Four places on each outdoor robot need a part that is held by an M8 screw in a shaft's end and keeps something from sliding off. One design should serve all of them: 240 a year.

In two places a gearbox's hollow shaft, 25 mm bore and 40 mm outside with a 0.8 mm chamfer and an 8 mm keyway at the bore, sits on a solid shaft that ends 1 mm short of it. The part must bridge the bore and clamp on the hollow shaft's end. In the other two, a 20 mm pin sticks 0.3 mm out of a steel cheek, and the part must overlap the cheek while the pin stays free to turn. The screw's head is 14 mm across, and it's set with thread locker to about 2 kN. Expect rain and road salt.

The hollow shaft sets the diameter. Its bore with chamfer opens to 26.6 mm. A 28 mm bar would leave a ring 0.7 mm wide to bear on, which is too narrow: the 9 mm hole lets the washer sit 0.5 mm off centre on its screw, which would leave 0.2 mm on one side, and tumbling would round off most of that. So I take 32 mm, also a bar size that needs no turning outside. The ring is then 2.7 mm wide, and off centre at least 2.2 mm of it bears, less the tumbled edge. Beside the keyway that ring has about 227 mm², or 9 MPa at 2 kN, which is fine. On the 20 mm pin the washer overlaps the cheek by 6 mm all round.

A standard M8 washer would be thin for a free span of this size. Bent as a ring, 4 mm of thickness sees 2,000 × 8.9 / 2π over 11.5 × 4² / 6, about 92 MPa. At 2 mm that would be four times as much, and it would dish.

The hole is 9 mm, clearance for M8. I drill and part the washer from bright 316L bar, then tumble and passivate it. Stainless needs no coat that the screw's head could scrape off. Type 303 cuts more easily, but its sulphur lets road salt pit it.

CAD program (build123d, mm):

```python
"""End washer."""

from build123d import *

ADD = Mode.ADD
CLEAR = {3: 3.4, 4: 4.5, 5: 5.5, 6: 6.6, 8: 9, 10: 11}  # clearance holes, ISO 273
WASHER_D, WASHER_T = 32, 4  # 316L bar; even off centre on its screw, it bears all round a bore that opens to 26.6, but for the keyway


def outline(points, radius=0, plane=Plane.XY):
    """A polygon with round corners; a third number gives a corner its own radius."""
    area = sum(a[0] * b[1] - a[1] * b[0] for a, b in zip(points, points[1:] + points[:1]))
    points = points if area > 0 else points[::-1]
    with BuildSketch(plane) as sketch:
        Polygon(*[p[:2] for p in points], align=None)
        for p in points:
            if r := (p[2] if len(p) > 2 else radius):
                fillet(sketch.vertices().sort_by_distance((p[0], p[1], 0))[0], r)
    return sketch.sketch


def turned(points, mode=ADD):
    """Revolves a profile of (radius, height) about Z."""
    revolve(outline(points, plane=Plane.XZ), Axis.Z, mode=mode)


def ring(bore, outside, z0, z1, edge=0):
    a, b = bore / 2, outside / 2
    if edge:
        turned([(a + edge, z0), (b - edge, z0), (b, z0 + edge), (b, z1 - edge), (b - edge, z1), (a + edge, z1), (a, z1 - edge), (a, z0 + edge)])
    else:
        turned([(a, z0), (b, z0), (b, z1), (a, z1)])


with BuildPart() as part:
    ring(CLEAR[8], WASHER_D, 0, WASHER_T)

result = part.part
```
